- Lid over specimens that freeze on a cold shelf in a cryostat chamber. It shields them from warm air when the chamber's window is open.
- It sits on flat sheet 88 mm wide and 300 mm long. All heights count from this seat.
- Centred on the seat is the cold block, 80 x 292 x 16 mm. Discs of 30 mm stand on it, with their tops at 21 mm. Leave as much height for tissue as the room allows.
- Two 10 mm pipes lie on the seat and leave the block's rear end, centred 32 mm to each side of the middle.
- A parked weight hangs over the lid, its underside at 59 mm. One gloved hand must lift the lid level, clear the bare discs and draw it out sideways below the weight, since the chamber's floor slopes up in front.
- Chamber at -30 °C, wiped with 70% ethanol.
- 400 a year.

The height is squeezed between the discs and the parked weight. From 59 mm I take the 21 mm of the discs, which leaves 38 mm for the lid. A lid 36 mm high can rise 22 mm and pass the bare discs with 1 mm below it and 1 mm above. Tissue has 12.5 mm over the discs, but such a lid cannot be drawn off tissue that high. The tissue ends at 33.5 mm, which leaves 25.5 mm below the weight for a side wall of 36 mm. To gain the missing 10.5 mm the lid would have to tilt by 45°, and there is no room for that. So I make the lid 30 mm high, with its ceiling at 27.5 mm. Tissue may stand 6 mm over the discs and ends at 27 mm, which leaves 32 mm below the weight. The lid can then rise 28 mm and pass the tissue with 1 mm below it and 1 mm above. Thicker tissue needs a higher weight: for 12.5 mm, the lid would be 36 mm high and the weight's underside at 71.5 mm.

The inside is 83 x 295 mm, 1.5 mm clear of the block all round, so the lid drops on without aiming. One opening in the rear wall, 76 x 11 mm, passes both pipes with 1 mm to spare at the sides and above. The other walls are closed.

I cast it in polyurethane, since 400 a year would not repay an injection mould. Walls are 2.5 mm, and the corner radii of 5 mm outside and 2.5 mm inside keep that thickness. Its resistance to ethanol is to be tested.

CAD program (CadQuery, mm):

```python
"""Shelf cover. A milky lid, closed all round but for the pipe's way at the rear."""

import cadquery as cq

LOW = (True, True, False)
SHELF = (80, 292, 16)
LID = (88, 300, 30)
LID_WALL = 2.5
LOOP = 10


def form(wall):
    return (
        cq.Workplane("XY")
        .box(LID[0] - 2 * wall, LID[1] - 2 * wall, LID[2] - wall, centered=LOW)
        .edges("|Z or >Z")
        .fillet(5 - wall)
    )


cover = form(0).cut(form(LID_WALL))

# way for the pipe
way = (
    cq.Workplane("XY", origin=(0, SHELF[1] / 2, 0))
    .box(SHELF[0] - 4, LID[1] - SHELF[1] / 2, LOOP + 1, centered=(True, False, False))
)

result = cover.cut(way)
```
